Under the hood of a spraying drone this part carries the control electronics above the power boards. Positions are from the aircraft's centre, y aft. It stands on four posts with M4 threads at (±79, −213) and (±79, −269). A 72 × 46 mm flight controller is taped down at (0, −174). Four modules take M3 screws from below, 16 mm to each side of (±105, −176), (−82, −241) and (38, −252). A compass bridge bolts on with M4 screws at (±55, −160). Cables come up from the boards near (0, −217). Fuses with 13 mm caps are drawn out upward at (±31, −216) and (−31, −262). The hood leaves 210 mm each side at y = −150 and 140 mm at y = −280. The modules weigh about 0.3 kg; 300 a year.

Everything sits on one level, so a flat plate will do: 2 mm 6061-T6, laser cut and anodised. In a 3 g landing 0.3 kg of modules makes only 9 N, so the plate needs no folded edges.

It is 300 mm wide at the back, to carry the two outer modules, and tapers to 196 mm at the front to follow the hood.

A rounded slot, 110 × 22 mm, lets the cables through in the middle. It lies right over two of the fuses, so they come out through it as well; the third has its own 22 mm hole. On a bare metal edge the cables can chafe through as the aircraft shakes, so the slot has a rubber edging for 2 mm sheet with 1 mm walls, 245 mm long; that leaves 108 × 20 mm, and the 13 mm caps still pass. Its lips reach only 1 mm over the sheet, because the satellite receiver sits 2 mm from the slot and the bus hub 1.6 mm. Lips so short don't grip by themselves, so the edging is glued in, before the modules go on.

Post screws get 4.5 mm holes and module screws 3.4 mm. For the compass bridge there are holes for pressed-in M4 nuts, so it bolts on from above without anyone reaching underneath.

The model, in CadQuery:

```python
"""Deck."""

import cadquery as cq

CLEAR = {3: 3.4, 4: 4.5, 5: 5.5, 6: 6.6, 8: 8.5}  # clearance holes
CLINCH_HOLE = 5.4  # for M4 self-clinching nuts
SHEET = 2
BOARD_X = 34
BOARD_Y = -239
FUSES = [(-3, 23), (-3, -23)]
FUSE_PORT = 22
POSTS = [(x, y) for x in (-79, 79) for y in (-213, -269)]
DECK_EDGE = [(150, -146), (150, -200), (98, -280)]
DECK_PORT, DECK_PORT_SIZE = (0, -217), (110, 22)  # in the metal; a glued-in rubber edging takes 1 mm all round
MODULES = {
    "Flight controller": ((0, -174), (72, 46, 18)),
    "Power module": ((-105, -176), (54, 36, 15)),
    "Radio": ((105, -176), (66, 50, 24)),
    "Bus hub": ((-82, -241), (56, 38, 14)),
    "Satellite receiver": ((38, -252), (48, 44, 14)),
}
MODULE_SCREW = 16  # either side of the middle
COMPASS_Y = -160
BRIDGE_SCREW = 55
SIDES = (1, -1)


def both_sides(half):
    """The outline of which half is the right side, from front to back."""
    return [*half, *[(-x, y) for x, y in reversed(half)]]


def fuse_place(board, n):
    x, y = FUSES[n]
    s = SIDES[board]
    return s * (BOARD_X + x), BOARD_Y + s * y


BRIDGE_SCREWS = [(s * BRIDGE_SCREW, COMPASS_Y) for s in SIDES]
IN_USE = [(0, 0), (1, 1), (1, 0)]  # board, outlet
FUSE_PLACES = [fuse_place(board, n) for board, n in IN_USE]
MODULE_SCREWS = [(x + s * MODULE_SCREW, y) for (x, y), _ in list(MODULES.values())[1:] for s in SIDES]

deck = (
    cq.Workplane("XY")
    .polyline(both_sides(DECK_EDGE[::-1]))
    .close()
    .extrude(SHEET)
    .edges("|Z")
    .fillet(8)
    .faces(">Z")
    .workplane(origin=(0, 0, SHEET))
    .pushPoints([DECK_PORT])
    .slot2D(*DECK_PORT_SIZE)
    .cutThruAll()
    .pushPoints(POSTS)
    .hole(CLEAR[4])
    .pushPoints(MODULE_SCREWS)
    .hole(CLEAR[3])
    .pushPoints(BRIDGE_SCREWS)
    .hole(CLINCH_HOLE)
    .pushPoints([FUSE_PLACES[2]])
    .hole(FUSE_PORT)  # the pumps' fuses lie under the cables' port
)

result = deck
```
